- Front half of a cable padlock's body; the back half closes on it at y=0 for good. 300,000 a year; rain, 1 m drops.
- Millimetres from left edge (x) and base (z).
- Dials Ø14×3.6: x 22.6, z 8.5/15.1/21.7, standing proud.
- Same axis: sleeves Ø7.4 to z 24.5 and reset pin Ø3.6 through the base, lifting 1.8; shaft head 5.6×6 from z 29.2, sliding 2 down.
- Detent spring's back: x 12.5, z 6.8–23.4.
- Button 7.3×4.4, right side, z 31.5, stroke 2; arm to x 13.3.
- Latch 1.5 thick, hole Ø2.5 at x 5.8, z 29.0, pulled up with 150 N; its spring ends at x 15.8, z 26.4.
- Cable ends Ø3.7 through the top: x 6.25 to z 33.4; x 24.75, head Ø5.2×1.2 at z 36.4, 150 N up.
- Key plug Ø7.2: x 6.25, z 1.2–13.2; journal Ø6 below z 22; wafers reach x 1.4–10.7.
- Badge 10.2×6.2×0.5: x 11.2, z 29.5.

So many seats in one small piece call for a casting, and at 300,000 a year hot-chamber zinc pays for its die. Inside, each seat is half round or open to the split, so none needs a side core. Most faces along the pull get 1.5° of draft.

The latch's pivot is cast on, 2.4 mm thick. As a cantilever it sees 150 N × 0.85 mm ÷ 1.36 mm³ = 94 MPa, which zinc stands. It runs on 2.6 mm past the split, so the back half can bear its end.

Four 2.2 mm posts pass through the back half and are peened to 3 mm heads, which leaves no screw to undo. Pockets take the heavy places down to 1.1 mm walls, 0.8 under the border groove. The left edge is rounded at 4.8 mm. A rim 0.3 mm high frames the badge, so its recess cuts only 0.2 mm into the wall. The outside is painted against rain.

The part in FreeCAD (millimetres):

```python
"""Front shell."""

import FreeCAD as App
import Part
from FreeCAD import Vector
from math import copysign, cos, radians, tan

DRAFT = 1.5
PLAY = 0.1  # a side, on all that slides or turns
FIT = 2 * PLAY
CAST_R, FLOOR_R = 0.5, 0.3  # corners of cast outlines, and of their floors
SPARE = 0.3  # margin where the tolerances of several pieces add up
BUTTON_STROKE, RESET_STROKE = 2, 1.8  # the shaft goes as far as the button
IDLE = 0.7  # the button's way to the latch; under a wrong code it stops after SPARE + FIT
WIDTH, HEIGHT = 31, 39.5
THICK = 10
SPINE_R, CORNER_R, EDGE_R = 4.8, 4, 1.5
WALL, RIB = 1.1, 1
INSIDE = THICK - 2 * WALL
GROOVE_X, GROOVE_INSET, GROOVE_BEND = 25.7, 4, 2.3
GROOVE_R, GROOVE_DEPTH = 0.6, 0.3
MARK_X, MARK_D, MARK_DEPTH = 19.4, 2.2, 0.5
POSTS = [(12.6, GROOVE_INSET), (28.1, GROOVE_INSET), (28.1, 25.8), (14.7, 30.9)]
POST_D, POST_HEAD_D, POST_HEAD_H, POST_SINK = 2.2, 3, 0.8, 1
BADGE_AT = (11.2, 29.5)
BADGE_W, BADGE_H, BADGE_FLAT, BADGE_T = 10.2, 6.2, 3.4, 0.5
RIM_W, RIM_H, RIM_DRAFT = 0.65, 0.3, 20
DIAL_X, DIAL_Z, DIAL_PITCH = 22.6, 8.5, 6.6
DIAL_D = 14
DIGITS = 10
NOTCH_DEPTH = 0.4
WINDOW_W, WINDOW_H = 11.3, 4.1  # at the parting; the draft narrows them toward the face
STEP = 360 / DIGITS
DIALS = [DIAL_Z + i * DIAL_PITCH for i in range(3)]
SLEEVE_D = 6.2
SLEEVE_TOP = 2.8
FLANGE_D = 7.4
STACK_FOOT, STACK_TOP = DIALS[0] + SLEEVE_TOP - DIAL_PITCH, DIALS[-1] + SLEEVE_TOP
HEAD_Z, HEAD_L, HEAD_W, HEAD_T = 29.2, 5.6, 6, 1.1
RAMP_H = 2.9
RAMP_W = 3.2
RESET_D = 3.6
RESET_SEAT = 1.4
COLLAR_D, COLLAR_T = 7.2, 1  # of the reset pin; it stops the pin both ways
RAMP_Z = HEAD_Z + HEAD_T
BUTTON_Z, BUTTON_H, BUTTON_PROUD = 31.5, 7.3, 3
BUTTON_L, BUTTON_T, HOOK_TOP = 5.3, 4.4, 37.4
BUTTON_X, BUTTON_TOP = WIDTH + BUTTON_PROUD - BUTTON_L, BUTTON_Z + BUTTON_H / 2
END_SPAN = 18.5
END_D = 3.7
SHOULDER_Z = 35.4
BARB_L = 0.6
CONE_L = 1.4
MOUTH_SINK = 0.3
ANCHOR_Z = 36.4
ANCHOR_D = 5.2
ANCHOR_T = 1.2
TIP_X, ANCHOR_X = (WIDTH - END_SPAN) / 2, (WIDTH + END_SPAN) / 2
CATCH_Z = SHOULDER_Z + SPARE + FIT  # with the tip pushed home, the latch has room to snap in above it
TIP_FOOT = SHOULDER_Z - BARB_L - CONE_L
PLUG_D = 7.2
PLUG_FACE_D = 5.6
PLUG_TOP = 13.2
PLUG_NECK_D = 5
STOP_W = 1.4
STOP_H = 1.5
CRANK_Z = 22
CRANK_H = 2.4
DISC_D, DISC_T = 6, 1.4  # the journal under the crank
WAFER_L = PLUG_D
WAFER_W = 3
WAFER_T = 0.8
WAFER_CUTS = {"A": 1.1, "B": 2}  # from the plug's axis to the edge that the key lifts
WAFER_BITE = 0.8  # off centre at rest, toward the locking channel
WAFER_OVER = WAFER_CUTS["B"] - WAFER_CUTS["A"] + SPARE  # the other way, so that the key's crests pass
WAFERS = [3.2 + i * 2.4 for i in range(4)]
LATCH_T = 1.5
HUB_R = 3.1
PIVOT_D = 2.4
PIVOT_END = 2.6
PIVOT_X, PIVOT_Z = 5.8, TIP_FOOT - WALL - FIT - HUB_R  # on the side of the catch where a pull draws the hook shut
POINT_H = 0.4
THROAT_X = TIP_X - END_D / 2 - SPARE - PIVOT_X
LEAD_IN = 0.9
FORK_Z = CRANK_Z + CRANK_H + SPARE + FIT - PIVOT_Z
SEAT_X = 4
SEAT_Z = -2.6
SPIGOT_L = 1.2
ARM_X = 6.8
HOOK_X, HOOK_BACK = PIVOT_X + ARM_X + IDLE, DIAL_X - HEAD_L / 2  # the ends of the button's hook
LATCH_SPRING = (3, 0.35, 6, 9.4, 6)
LATCH_SPRING_X, LATCH_SPRING_Z = PIVOT_X + SEAT_X, PIVOT_Z + SEAT_Z
LEAF_T = 0.2
LEAF_R = 0.8
LEAF_NOTCH, LEAF_PRESS, NOSE_FLANK = 4.5 * STEP, 0.7, 45  # the notch that it lies in, its preload, the slope of its nose
LEAF_LEGS = [(7.4, -90), (2.3, 0), (4.6, 82),  # length and heading, from spine to nose
             (1.9, LEAF_NOTCH - 90 - NOSE_FLANK), (1.5, LEAF_NOTCH - 90 + NOSE_FLANK)]
NOSE_R = DIAL_D / 2 - NOTCH_DEPTH - LEAF_PRESS + LEAF_R + LEAF_T - (LEAF_R + LEAF_T / 2) / cos(radians(NOSE_FLANK))
LEAF_START_X = (NOSE_R * cos(radians(LEAF_NOTCH))
                - sum(length * cos(radians(heading)) for length, heading in LEAF_LEGS[:-1]))
LEAF_WALL, LEAF_FOOT = DIAL_X + LEAF_START_X - LEAF_T / 2 - PLAY, DIAL_Z - WINDOW_H / 2
SLOPE = tan(radians(DRAFT))


def outline(corners, y, grow=0, r=CAST_R):
    """A wire through counterclockwise corners in x and z, rounded and then grown on all sides."""
    points = [Vector(x, y, z) for x, z in corners]
    normals = [Vector(b.z - a.z, 0, a.x - b.x).normalize() for a, b in zip(points, points[1:] + points[:1])]
    bends = []
    for point, m, n in zip(points, normals[-1:] + normals[:-1], normals):
        reach = copysign(r, m.x * n.z - m.z * n.x)  # negative in inside corners
        centre = point - (m + n) * (reach / (1 + m.dot(n)))
        bends.append([centre + side * (reach + grow) for side in (m, (m + n).normalize(), n)])
    edges = []
    for bend, following in zip(bends, bends[1:] + bends[:1]):
        edges += [Part.Arc(*bend).toShape(), Part.makeLine(bend[-1], following[0])]
    return Part.Wire(edges)


def front_face(shape):
    return min(shape.Faces, key=lambda face: face.CenterOfMass.y)


def both_sides(half):
    """A half, joined to its mirror image across the parting."""
    return half.fuse(half.mirror(Vector(0, 0, 0), Vector(0, 1, 0)))


def half_drafted(corners, depth, r=CAST_R):
    """A rounded outline, drawn out from the parting to the front with draft."""
    wires = [outline(corners, 0, r=r), outline(corners, -depth, -depth * SLOPE, r)]
    return Part.makeLoft(wires, True, True)


def drafted(corners, width):
    """An outline in x and z, drawn out to both sides of the parting with draft."""
    half = half_drafted(corners, width / 2)
    return both_sides(half.makeFillet(FLOOR_R, front_face(half).Edges))


def block(x0, x1, z0, z1, width, rounded=True):
    if rounded:
        return drafted([(x0, z0), (x1, z0), (x1, z1), (x0, z1)], width)
    inset = width / 2 * SLOPE
    return both_sides(Part.makeWedge(x0, 0, z0, z0 + inset, x0 + inset,
                                     x1, width / 2, z1, z1 - inset, x1 - inset))


def barrel(x, d, z0, z1):
    """An upright cylinder on the parting, with draft on its ends."""
    cylinder = Part.makeCylinder(d / 2, z1 - z0, Vector(x, 0, z0))
    return cylinder.common(block(x - d, x + d, z0, z1, d + 1, rounded=False))


def round_nose(x, width):
    """A tall prism that runs to the right from a round end at x."""
    r = width / 2
    nose = Part.Arc(Vector(x + r, r, 0), Vector(x, 0, 0), Vector(x + r, -r, 0)).toShape()
    sides = Part.makePolygon(
        [Vector(x + r, -r, 0), Vector(x + WIDTH, -r, 0), Vector(x + WIDTH, r, 0), Vector(x + r, r, 0)])
    return Part.Face(Part.Wire([nose] + sides.Edges)).extrude(Vector(0, 0, HEIGHT))


def badge_outline(y, grow=0):
    half = [(BADGE_W / 2, 0), (BADGE_FLAT / 2, BADGE_H / 2), (-BADGE_FLAT / 2, BADGE_H / 2)]
    corners = half + [(-x, -z) for x, z in half]
    return outline([(BADGE_AT[0] + x, BADGE_AT[1] + z) for x, z in corners], y, grow)


def groove():
    """The border groove's cutter, which runs round the spine and over the front."""
    out = GROOVE_R - GROOVE_DEPTH
    run = [(-out, 1), (-out, -THICK / 2 - out), (GROOVE_X, -THICK / 2 - out)]
    points = [Vector(x, y, GROOVE_INSET) for x, y in run]
    points += [Vector(x, y, HEIGHT - GROOVE_INSET) for x, y in run[::-1]]
    radii = [SPINE_R + out, GROOVE_BEND, GROOVE_BEND, SPINE_R + out]
    edges, at = [], points[0]
    for a, b, c, r in zip(points, points[1:], points[2:], radii):
        before, after = (b - a).normalize() * r, (c - b).normalize() * r
        start, end = b - before, b + after
        middle = b + (after - before) * (1 - cos(radians(45)))
        edges += [Part.makeLine(at, start), Part.Arc(start, middle, end).toShape()]
        at = end
    edges.append(Part.makeLine(at, points[-1]))
    profile = Part.Wire([Part.makeCircle(GROOVE_R, points[0], Vector(0, -1, 0))])
    return Part.Wire(edges).makePipeShell([profile], True, False)


def half_body():
    """The outside of a shell: round spine, blended edges, border groove and the round mark in the top face."""
    # The left end is cut square, with draft
    corners = [(-WIDTH, 0), (WIDTH, 0), (WIDTH, HEIGHT), (-WIDTH, HEIGHT)]
    body = half_drafted(corners, THICK / 2, CORNER_R).common(
        block(0, 2 * WIDTH, -HEIGHT, 2 * HEIGHT, THICK + 2, rounded=False))
    spine = min(front_face(body).Edges, key=lambda edge: edge.CenterOfMass.x)
    body = body.makeFillet(SPINE_R, [spine])
    border = max(front_face(body).Edges, key=lambda edge: edge.CenterOfMass.x)
    body = body.makeFillet(EDGE_R, [border])
    return body.cut(groove()).cut(barrel(MARK_X, MARK_D, HEIGHT - MARK_DEPTH, HEIGHT + 1))


def corings():
    """Pockets down to the wall, which keep the shells light and even."""
    # Round the plug's stem, up to the rib that bears its crank
    right = LEAF_WALL - RIB
    pockets = block(0, right, PLUG_TOP + STOP_H, CRANK_Z - DISC_T + PLAY, INSIDE)
    # Round the latch, its spring and the button's hook; the tip's socket and the pivot's boss stand in it
    low, shelf, seat = CRANK_Z - PLAY, DIALS[-1] + WINDOW_H / 2 + RIB, LATCH_SPRING_X + LATCH_SPRING[-1] - SPIGOT_L
    post, over = POSTS[-1][0] - POST_D, LATCH_SPRING_Z + LATCH_SPRING[0] / 2 + 2 * SPARE
    ledge, top, back = RAMP_Z + RAMP_H + FIT, HOOK_TOP + SPARE + PLAY, HOOK_BACK - WALL - FIT
    socket, boss = END_D / 2 + PLAY + WALL, PIVOT_Z - PIVOT_D
    pockets = pockets.fuse(drafted(
        [(0, low), (right, low), (right, shelf), (seat, shelf), (seat, over), (post, over), (post, ledge),
         (post + 2 * POST_D, ledge), (post + 2 * POST_D, over - RIB), (back, over - RIB), (back, top),
         (TIP_X + socket, top), (TIP_X + socket, PIVOT_Z + HUB_R), (PIVOT_X + PIVOT_D, boss),
         (TIP_X - socket, boss), (TIP_X - socket, SHOULDER_Z - RIB), (0, SHOULDER_Z - RIB)], INSIDE))
    pockets = pockets.common(round_nose(WALL + FIT, INSIDE + FIT))
    # Round the reset pin, and on both sides of the dials; the left one holds the detent leaf
    left, right, rib = POSTS[0][0] + POST_D, DIAL_X + COLLAR_D / 2 + SPARE, FLANGE_D / 2 + RIB
    seat, stop = RESET_SEAT - PLAY, RESET_SEAT + COLLAR_T + RESET_STROKE + PLAY / 2
    pockets = pockets.fuse(drafted(
        [(left, seat), (right, seat), (right, stop), (DIAL_X - rib, stop),
         (DIAL_X - rib, LEAF_FOOT - RIB), (left, LEAF_FOOT - RIB)], INSIDE))
    for x0, x1 in ((LEAF_WALL, DIAL_X - rib), (DIAL_X + rib, WIDTH - RIB)):
        pockets = pockets.fuse(block(x0, x1, LEAF_FOOT, DIALS[-1] + WINDOW_H / 2, INSIDE))
    # Beside the button
    left, pad, right = DIAL_X - HEAD_L / 2 + SPARE, BUTTON_X - BUTTON_STROKE + SPARE, WIDTH - WALL - FIT
    low, high = BUTTON_TOP - BUTTON_H + SPARE, BUTTON_TOP - SPARE
    return pockets.fuse(drafted(
        [(left, RAMP_Z + RIB), (pad, RAMP_Z + RIB), (pad, low), (right, low), (right, high), (left, high)], INSIDE))


def rooms():
    """The seats and tracks that the two shells form between them."""
    # The latch's slot; its roof rises toward the tip's socket, so that the barb finds no ledge
    left, right, low = WALL + PLAY, LATCH_SPRING_X + RIB, PIVOT_Z + FORK_Z
    throat, roof = PIVOT_X + THROAT_X + SPARE / 2, CATCH_Z + POINT_H + LEAD_IN + SPARE
    room = drafted(
        [(left, low), (right, low), (right, TIP_FOOT - WALL), (throat, TIP_FOOT - WALL), (throat, TIP_FOOT),
         (TIP_X, TIP_FOOT), (TIP_X, HEIGHT + 1), (throat - CAST_R, roof), (left, roof)], LATCH_T + FIT)
    room = room.fuse(Part.makeCylinder(LATCH_SPRING[0] / 2 + PLAY, LATCH_SPRING[-1],
                                       Vector(LATCH_SPRING_X, 0, LATCH_SPRING_Z), Vector(1, 0, 0)))
    # Cable ends; the tip's socket guides it all the way, and has a countersunk mouth
    room = room.fuse(barrel(TIP_X, END_D + FIT, TIP_FOOT, HEIGHT + 1))
    room = room.fuse(Part.makeCone(END_D / 2, END_D / 2 + 1, 1, Vector(TIP_X, 0, HEIGHT - MOUTH_SINK - PLAY)))
    room = room.fuse(barrel(ANCHOR_X, END_D + FIT, ANCHOR_Z, HEIGHT + 1))
    room = room.fuse(barrel(ANCHOR_X, ANCHOR_D + FIT, ANCHOR_Z - SPARE, ANCHOR_Z + ANCHOR_T + PLAY))
    # Button's pad and arm
    room = room.fuse(
        block(BUTTON_X - BUTTON_STROKE, WIDTH + 1, BUTTON_TOP - BUTTON_H - PLAY, BUTTON_TOP + PLAY, BUTTON_T + FIT))
    left, ledge, top = HOOK_BACK - PLAY, RAMP_Z + RAMP_H + FIT, HOOK_TOP + SPARE + PLAY
    room = room.fuse(drafted(
        [(HOOK_X, ledge), (left - RIB, ledge), (left, ledge - RIB), (left, HEAD_Z - RIB), (DIAL_X, HEAD_Z - RIB),
         (DIAL_X, RAMP_Z - FIT), (BUTTON_X, RAMP_Z - FIT), (BUTTON_X, BUTTON_TOP), (HOOK_BACK, BUTTON_TOP),
         (HOOK_BACK, top), (HOOK_X, top)], RAMP_W + FIT))
    # Shaft's head and spring, sleeves and reset pin
    room = room.fuse(block(left, left + HEAD_L + FIT, STACK_TOP, RAMP_Z + PLAY, HEAD_W + FIT))
    room = room.fuse(barrel(DIAL_X, FLANGE_D + FIT, DIALS[0], STACK_TOP + RESET_STROKE + SPARE))
    room = room.fuse(barrel(DIAL_X, SLEEVE_D + FIT, RESET_SEAT + 1, DIALS[0]))
    room = room.fuse(barrel(DIAL_X, RESET_D + FIT, -1, STACK_FOOT))
    # Dials and their windows
    for z in DIALS:
        z0, z1 = z - WINDOW_H / 2, z + WINDOW_H / 2
        room = room.fuse(barrel(DIAL_X, DIAL_D + 2 * SPARE, z0, z1))
        room = room.fuse(block(DIAL_X - WINDOW_W / 2, DIAL_X + WINDOW_W / 2, z0, z1, THICK + 2, rounded=False))
    # Key plug, the two channels for its wafers, and a quarter turn of room for its stop
    room = room.fuse(barrel(TIP_X, PLUG_FACE_D + FIT, -1, PLUG_TOP))
    room = room.fuse(barrel(TIP_X, PLUG_D + FIT, WALL - PLAY, PLUG_TOP + FIT))
    room = room.fuse(barrel(TIP_X, PLUG_NECK_D + FIT, PLUG_TOP, CRANK_Z))
    room = room.fuse(barrel(TIP_X, DISC_D + FIT, CRANK_Z - 2 * DISC_T, CRANK_Z + 1))
    room = room.fuse(block(TIP_X - WAFER_L / 2 - WAFER_OVER, TIP_X + WAFER_L / 2 + WAFER_BITE,
                           WAFERS[0] - WAFER_T, WAFERS[-1] + WAFER_T, WAFER_W + FIT))
    quarter = Part.makeBox(PLUG_D, PLUG_D, 2 * STOP_H,
                           Vector(TIP_X + STOP_W / 2 - PLUG_D, -STOP_W / 2, PLUG_TOP))
    room = room.fuse(
        Part.makeCylinder(PLUG_D / 2 + PLAY, 2 * STOP_H, Vector(TIP_X, 0, PLUG_TOP)).common(quarter))
    return room.fuse(corings())


def front_outside():
    """The front, with the raised rim that takes the badge."""
    face, top = -THICK / 2, -THICK / 2 - RIM_H
    rim = Part.makeLoft(
        [badge_outline(face, RIM_W), badge_outline(top, RIM_W - RIM_H * tan(radians(RIM_DRAFT)))], True, True)
    seat = Part.Face(badge_outline(top, PLAY)).extrude(Vector(0, BADGE_T, 0))
    return half_body().fuse(rim).cut(seat)


peened = True

grip = THICK / 2 - POST_SINK
tip_d = POST_D - 2 * grip * SLOPE
head_d = POST_HEAD_D if peened else tip_d
back = Vector(0, 1, 0)
shell = front_outside().cut(rooms())
# Posts, peened into the back shell's counterbores
for x, z in POSTS:
    shell = shell.fuse(Part.makeCone(POST_D / 2, tip_d / 2, grip, Vector(x, 0, z), back))
    shell = shell.fuse(
        Part.makeCylinder(head_d / 2, POST_HEAD_H * (POST_HEAD_D / head_d) ** 2, Vector(x, grip, z), back))
# The latch's pivot
pivot_foot = LATCH_T / 2 + PLAY
pivot_l = PIVOT_END + pivot_foot
pivot = Part.makeCone(PIVOT_D / 2, PIVOT_D / 2 - pivot_l * tan(radians(DRAFT / 2)), pivot_l,
                      Vector(PIVOT_X, -pivot_foot, PIVOT_Z), back)

result = shell.fuse(pivot).removeSplitter()
Part.show(result)
```
